Service staff reach the plugs of a robot's wrist motor through the top of its connection box. Design the cover for that opening.

- Box: 100 mm square with 27 mm cut from each corner; M5 taps at x and y = ±30.5 mm from the centre.
- The plugs carry 400 V, so a metal cover must be bonded to the earthed box. The M5 screws have toothed lock washers, 10 mm across, under their heads.
- A rubber sheet 1.5 mm thick lies on the rim and has to be squeezed evenly to about 1.2 mm.
- The joint must be tight to IP67 under hosing.
- The motor rides at the end of the arm, so weight counts; aim below 0.2 kg.
- Neither side of the cover carries anything else.
- Quantity: 200 a year.

Rubber leaks where a cover bows up between its screws, and here the screws are 61 mm apart. A flat plate 6 mm thick is stiff enough to need no folded rim or ribs, so the whole part is one laser-cut outline.

In aluminium it weighs about 0.14 kg, inside the limit; steel would come to 0.4 kg. 5052-H32 is sheet stock that stands up to wash water, and the plate is painted as well. Paint and rubber insulate it from the box, so the toothed washers have to bite through the paint and earth it through the screws, which go in without thread compound. Check that bond with a meter before the motor is switched on.

The outline repeats the box, with 5 mm rounded corners, so no edge stands out to catch a hose or a hand. Four 5.5 mm holes fit the M5 taps and lie 8.5 mm inside the cut corners. The edges are tumbled before painting.

The model, in CadQuery:

```python
"""Wrist motor lid."""

import cadquery as cq

SIDE = 100
CORNER = 27
LID = 6

lid_points = 2 * ((SIDE - CORNER) / 2 - 6)

result = (
    cq.Workplane("XY")
    .box(SIDE, SIDE, LID, centered=(True, True, False))
    .edges("|Z")
    .chamfer(CORNER)
    .edges("|Z")
    .fillet(5)
    .faces(">Z")
    .workplane(origin=(0, 0, LID))
    .rect(lid_points, lid_points, forConstruction=True)
    .vertices()
    .hole(5.5)
)
```
